A toy car runs on four of these wheels, all the same, at 800,000 a year. Each goes by hand onto the end of a plain 2 mm steel axle that lies 15 mm above the floor. Take the rod's end as datum and measure inboard. At one corner the wheel must back a 4.8 mm collar whose end lies at 5.7 mm. At another, a pinion ends at 7 mm and sweeps from 9 to 14.3 mm off the axle's centre, and a gear's boss ends at 8 mm. The axle drives with at most 0.43 N mm. A child's hand can load one wheel with 19 N, and a knock with 15 N sideways. The rod's end must not be left bare, and the car may stand in the sun at 60 °C.

ABS is stiff, cheap and moulds fine detail, so the wheel is one injection moulding, 30 mm across. The mould parts in the middle of the 7.6 mm tread. Of the four rows of blocks, the outer two top out at 14.72 mm radius, below the inner rows' 14.8 mm groove floor, so both halves draw straight off.

The wheel is a cup, open inboard, with a 1.2 mm face stiffened by six 1 mm ribs behind the spokes. Its tread ends 4.9 mm from the rod's end, 2.1 mm clear of the pinion.

The bore is blind and 5.7 mm deep: the rod stops on its floor, which sets the wheel's place and hides the rod's end. A round bore 0.07 mm tight would strain ABS by 3.6% and risk cracks. So the bore clears the rod at 2.06 mm, and three narrow ribs grip at 1.93 mm. I estimate 51 N to push it on, above the 15 N knock. That is the fresh grip: ABS relaxes in the sun, and about 30% of it must remain to withstand the knock. That is still open, so pull wheels off their rods after some days at 60 °C before the car is sold; each must hold more than 15 N.

The part in build123d (millimetres):

```python
"""Wheel. Its z runs outboard from the middle of the tread; the rod's end stops at z = 1.1."""

from math import radians, tan
from build123d import *

DRAFT = 1
ON_BASE = (Align.CENTER, Align.CENTER, Align.MIN)
UNDER_BASE = (Align.CENTER, Align.CENTER, Align.MAX)
AXLE_D = 2
BORE_LEAD = 0.3
BORE_PLAY, GRIP_RAMP = 0.06, 0.4
AXLE_GRIP_D, AXLE_GRIP_W = 1.93, 0.15  # 0.07 tight on the ribs' lands: a wheel or the gear goes on with about 50 N
WHEEL_R, TREAD_W = 15, 7.6
BLOCKS, GROOVE_W = 80, 0.3
CROWN_FLOOR, SHOULDER_R, SHOULDER_FLOOR = 14.8, 14.72, 14.55
RIM_IN, RIM_FILLET = 13.6, 0.8
FACE_Z, FACE_R, FACE_FOOT_R, WEB_T = 4.6, 11.5, 12, 1.2
DISH_IN, DISH_OUT = 10.4, 11.2  # the inside follows the raised face
SPOKES, SPOKE_W = 6, 2.35
SPOKE_WINDOW_IN, SPOKE_WINDOW_OUT, SPOKE_WINDOW_CORNER = 5, 9.8, 0.8
STUD_HOLE_D, STUD_CIRCLE_R = 1, 3.7
HUB_GROOVE_IN, HUB_GROOVE_OUT, HUB_GROOVE_DEPTH = 1.5, 2.25, 0.5
BOSS_D, BOSS_Z = 4.8, -4.6
WHEEL_BORE_DEPTH = 5.7  # all four wheels are pressed home: the axles' ends stop on the bores' floors
RIB_T, RIB_DRAFT, RIB_AT_BOSS, RIB_LOW, RIB_AT_RIM = 1, 0.5, -1.5, (9, 2.1), 0.6
SIPES, SIPE_W, SIPE_L, SIPE_DEPTH, SIPE_R, SIPE_SLANT = 60, 0.25, 2.4, 0.15, 13.4, 40
BEAD_LINE_R, SHOULDER_ROUND = 12.5, 0.6


def gripping_bore(z, depth, shaft_d, grip_d, land):
    """A bore from z upward that clears its shaft, with three ribs that stand in to grip_d; their flanks are at 45 degrees."""
    r = (shaft_d + BORE_PLAY) / 2
    with BuildPart() as bore:
        with BuildSketch(Plane.XY.offset(z)):
            Circle(r)
            with PolarLocations((grip_d - land) / 2, 3, start_angle=60):
                Polygon((0, 0), (r, -r), (r, r), align=None, mode=Mode.SUBTRACT)
            Circle(grip_d / 2)
        extrude(amount=depth)
        with BuildSketch(Plane.XZ):
            knee = BORE_LEAD + BORE_PLAY / 4
            Polygon((0, z), (r + BORE_LEAD, z), (r + BORE_LEAD - knee, z + knee),
                    (grip_d / 2 - BORE_PLAY / 4, z + knee + GRIP_RAMP), (0, z + knee + GRIP_RAMP), align=None)
        revolve(axis=Axis.Z)
    return bore.part


def tread_row(z, way, top, floor, stagger):
    """One row of tread blocks, a quarter of the tread wide, drafted from z toward way (+1 or -1)."""
    width = TREAD_W / 4
    lean = width * tan(radians(DRAFT))
    with BuildPart() as groove:
        with BuildSketch():
            Rectangle(1, GROOVE_W, align=(Align.MIN, Align.CENTER))
        extrude(amount=way * width, taper=-DRAFT)
    with BuildPart() as row:
        with Locations(Plane((0, 0, z), x_dir=(1, 0, 0), z_dir=(0, 0, way))):
            Cone(top, top - lean, width, align=ON_BASE)
        with Locations((0, 0, z)), PolarLocations(floor, BLOCKS, start_angle=stagger * 360 / BLOCKS):
            add(groove.part, mode=Mode.SUBTRACT)
    return row.part


def spoke_windows():
    with BuildSketch() as windows:
        Circle(SPOKE_WINDOW_OUT)
        RegularPolygon(SPOKE_WINDOW_IN, SPOKES, major_radius=False, rotation=180 / SPOKES, mode=Mode.SUBTRACT)
        with PolarLocations(0, SPOKES, start_angle=180 / SPOKES):
            Rectangle(WHEEL_R, SPOKE_W, align=(Align.MIN, Align.CENTER), mode=Mode.SUBTRACT)
        fillet(windows.vertices(), SPOKE_WINDOW_CORNER)
    return windows.sketch


def wheel_hollow():
    """The room inside the cup, between its ribs."""
    lean, side, web = tan(radians(DRAFT)), TREAD_W / 2, FACE_Z - WEB_T
    roof = side - WEB_T
    rim = RIM_IN - lean * (roof + side)
    with BuildPart() as ribs:
        with BuildSketch(Plane.XY.offset(web)):
            with PolarLocations(BOSS_D / 4, SPOKES, start_angle=180 / SPOKES):
                Rectangle(RIM_IN, RIB_T, align=(Align.MIN, Align.CENTER))
        extrude(amount=RIB_AT_BOSS - web - 1, taper=RIB_DRAFT)
        with BuildSketch(Plane.XZ):
            with BuildLine():
                ThreePointArc((BOSS_D / 2, RIB_AT_BOSS), RIB_LOW, (RIM_IN, RIB_AT_RIM))
                Polyline((RIM_IN, RIB_AT_RIM), (WHEEL_R, RIB_AT_RIM), (WHEEL_R, BOSS_Z), (0, BOSS_Z),
                         (0, RIB_AT_BOSS), (BOSS_D / 2, RIB_AT_BOSS))
            make_face()
        revolve(axis=Axis.Z, mode=Mode.SUBTRACT)
    with BuildPart() as hollow:
        with BuildSketch(Plane.XZ) as room:
            Polygon((BOSS_D / 2, BOSS_Z), (WHEEL_R + 1, BOSS_Z), (WHEEL_R + 1, -side), (RIM_IN, -side), (rim, roof),
                    (DISH_OUT, roof), (DISH_IN, web), (BOSS_D / 2 + lean * (web - BOSS_Z), web), align=None)
            fillet(room.vertices().sort_by_distance((rim, roof, 0))[0], RIM_FILLET)
            fillet(room.vertices().sort_by_distance((BOSS_D / 2, web, 0))[0], WEB_T / 3)
        revolve(axis=Axis.Z)
        add(ribs.part, mode=Mode.SUBTRACT)
    return hollow.part


def wheel_cutouts():
    """What is taken out of the wheel's blank."""
    with BuildPart() as windows:
        with BuildSketch(Plane.XY.offset(FACE_Z)):
            add(spoke_windows())
        extrude(amount=-WEB_T, taper=DRAFT)
        with Locations((0, 0, FACE_Z)), PolarLocations(STUD_CIRCLE_R, SPOKES):
            Cylinder(STUD_HOLE_D / 2, WEB_T, align=UNDER_BASE)
        with BuildSketch(Plane.XY.offset(FACE_Z)):
            Circle(HUB_GROOVE_OUT)
            Circle(HUB_GROOVE_IN, mode=Mode.SUBTRACT)
        extrude(amount=-HUB_GROOVE_DEPTH)
    with BuildPart() as sipes:
        with BuildSketch(Plane.XY.offset(TREAD_W / 2)):
            with PolarLocations(SIPE_R, SIPES):
                Rectangle(SIPE_L, SIPE_W, rotation=-SIPE_SLANT)
            Circle(BEAD_LINE_R + SIPE_W / 2)
            Circle(BEAD_LINE_R - SIPE_W / 2, mode=Mode.SUBTRACT)
        extrude(amount=-SIPE_DEPTH)
    with BuildPart() as shoulder:
        with BuildSketch(Plane.XZ):
            with Locations((SHOULDER_R - SHOULDER_ROUND, TREAD_W / 2 - SHOULDER_ROUND)):
                Rectangle(1, 1, align=(Align.MIN, Align.MIN))
                Circle(SHOULDER_ROUND, mode=Mode.SUBTRACT)
        revolve(axis=Axis.Z)
    # Blind bore for the 2 mm kit axle
    bore = gripping_bore(BOSS_Z, WHEEL_BORE_DEPTH, AXLE_D, AXLE_GRIP_D, AXLE_GRIP_W)
    return [wheel_hollow(), windows.part, sipes.part, shoulder.part, bore]


side, row = TREAD_W / 2, TREAD_W / 4
# Four staggered rows of blocks; the shoulder rows stand lower, so that both mould halves draw
tread = [tread_row(-row, -1, SHOULDER_R, SHOULDER_FLOOR, 0.75), tread_row(0, -1, WHEEL_R, CROWN_FLOOR, 0.25),
         tread_row(0, 1, WHEEL_R, CROWN_FLOOR, 0.75), tread_row(row, 1, SHOULDER_R, SHOULDER_FLOOR, 0.25)]
cutouts = wheel_cutouts()
with BuildPart() as wheel:
    with Locations((0, 0, side)):
        Cone(FACE_FOOT_R, FACE_R, FACE_Z - side, align=ON_BASE)
    with Locations((0, 0, BOSS_Z)):
        Cylinder(BOSS_D, -side - BOSS_Z, align=ON_BASE)
    add(tread)
    add(cutouts, mode=Mode.SUBTRACT)

result = wheel.part
```
